Three hinge points carry the control surface of an aircraft's tail panel, and this part holds them inside the fixed portion, between its skins. Take the panel's root and the hinge line as datum; the line sweeps aft by 97 mm over 490 mm of span. The hinges sit at 50, 250 and 450 mm, each with a 4.5 mm round leg pointing forward to 20 mm ahead of the line. The skins' 1 mm rear wall reaches up to 5.3 mm ahead of the line at its corners. The space between the skins is about 25 mm high at the root and 15 mm at the tip. Ribs 4 mm thick arrive from the front at 115, 219 and 360 mm, a 6 mm root rib and a 4 mm tip rib close the ends. A stalled servo pulls the surface with up to 130 N. Two panels an aircraft make 120 a year.

The hinges must lie on one straight line, so a single plate with all three holes cut in one go is the surest way to place them. I use 4 mm plywood, cut by laser and varnished, but left bare wherever skins, ribs, legs and blocks are glued to it.

The plate stands parallel to the hinge line, its middle 8.5 mm ahead. Its rear face is then 6.5 mm from the line and just clears the corners of the skins' wall, while the 20 mm legs still reach well past its front face. That leaves room to bond a block there round each leg, because 4 mm of plywood alone gives little glue length.

The outline tapers with the panel, from about 25 to 15 mm, and ends at the root and tip ribs. The hinge holes are 4.7 mm, at mid-height. Each rib enters by a tab through a slot less than a third of the plate's height, so most of the depth remains. The slots are widened for the sweep. One plate fits both sides of the aircraft.

CAD program (FreeCAD, mm):

```python
"""Ruddervator hinge spar, drawn flat.

x runs outboard along the hinge line from the panel's root, y up, z forward from the plate's middle, which stands 8.5 mm ahead of that line.
"""

import math
import FreeCAD as App
import Part
from FreeCAD import Vector

GLUE = 0.15  # bond line under a skin
RIM = 0.09  # each half skin stops this short of its parting plane
PLAY = 0.2  # of tabs in their slots
THIN = 4
PLY = 6
SKIN = 1
ROWS = ((0, 1565, 1783, 1885), (490, 1751, 1880, 1940))
THICKNESS = 0.12  # NACA 0012
RIBS = (115, 219, 360)
HINGES = (50, 250, 450)
HINGE_D = 4.5
REAR_SPAR = -8.5  # its middle from the hinge line


def steps(a, b, count):
    return [a + (b - a) * k / count for k in range(count + 1)]


def curve(points):
    spline = Part.BSplineCurve()
    spline.interpolate(Points=points, Parameters=[float(k) for k in range(len(points))])
    return spline.toShape()


def chord_at(x):
    """Leading edge, hinge line and trailing edge at x."""
    t = (x - ROWS[0][0]) / (ROWS[1][0] - ROWS[0][0])
    return [a + t * (b - a) for a, b in zip(ROWS[0][1:], ROWS[1][1:])]


def foil_point(x, t, depth=0):
    """A point of the NACA section at t squared of the chord, on the upper face, that deep under it."""
    lead, _, trail = chord_at(x)
    u = t * t
    half = 5 * THICKNESS * (0.2969 * t - 0.126 * u - 0.3516 * u ** 2 + 0.2843 * u ** 3 - 0.1036 * u ** 4)
    laminate = (SKIN + RIM) * u
    point = Vector(x, lead + u * (trail - lead), half * (trail - lead) + laminate)
    if depth:
        way = (foil_point(x, t + 1e-4) - foil_point(x, t - 1e-4)).normalize()
        point += Vector(0, way.z, -way.y) * depth
    return point


def foil_t(x, y, depth):
    lead, _, trail = chord_at(x)
    aim = y
    for _ in range(3):
        t = math.sqrt(max(aim - lead, 0.01) / (trail - lead))
        aim += y - foil_point(x, t, depth).y
    return t


def foil_z(x, y):
    """Half the height between the bond lines under the skins."""
    depth = SKIN + GLUE
    return foil_point(x, foil_t(x, y, depth), depth).z


# The spar's place in the panel
start, end = (Vector(r[0], r[2], 0) for r in ROWS)
way = (end - start).normalize()
ahead = way.cross(Vector(0, 0, 1))
origin = start - ahead * REAR_SPAR


def along_spar(x):
    """How far along the spar the station x lies, and its y there."""
    s = (x - origin.x) / way.x
    return s, origin.y + s * way.y


def height(s):
    """Half the spar's height at s, where both of its faces clear the skins."""
    spots = [origin + way * s + ahead * (e * THIN / 2) for e in (1, -1)]
    return min(foil_z(p.x, p.y) for p in spots)


x0, x1 = PLY, ROWS[1][0] - THIN
skew = THIN * way.y / way.x

# The outline between the skins
stations = steps(along_spar(x0)[0] + skew / 2, along_spar(x1)[0] - skew / 2, 12)
heights = [height(s) for s in stations]
lower = [Vector(s, -h, -THIN / 2) for s, h in zip(stations, heights)]
upper = [Vector(s, h, -THIN / 2) for s, h in zip(stations, heights)]
outline = Part.Wire([
    curve(lower),
    Part.LineSegment(lower[-1], upper[-1]).toShape(),
    curve(upper),
    Part.LineSegment(upper[0], lower[0]).toShape(),
])
plate = Part.Face(outline).extrude(Vector(0, 0, THIN))

openings = []
for x in RIBS:
    s, y = along_spar(x)
    wide = THIN / way.x + skew + PLAY
    high = round(2 * foil_z(x, y) / 3.5) + PLAY
    openings.append(Part.makeBox(wide, high, THIN + 2, Vector(s - wide / 2, -high / 2, -THIN / 2 - 1)))
for x in HINGES:
    along = (Vector(x, chord_at(x)[1], 0) - origin).dot(way)
    openings.append(Part.makeCylinder((HINGE_D + PLAY) / 2, THIN + 2, Vector(along, 0, -THIN / 2 - 1)))

result = plate.cut(openings)
Part.show(result)
```
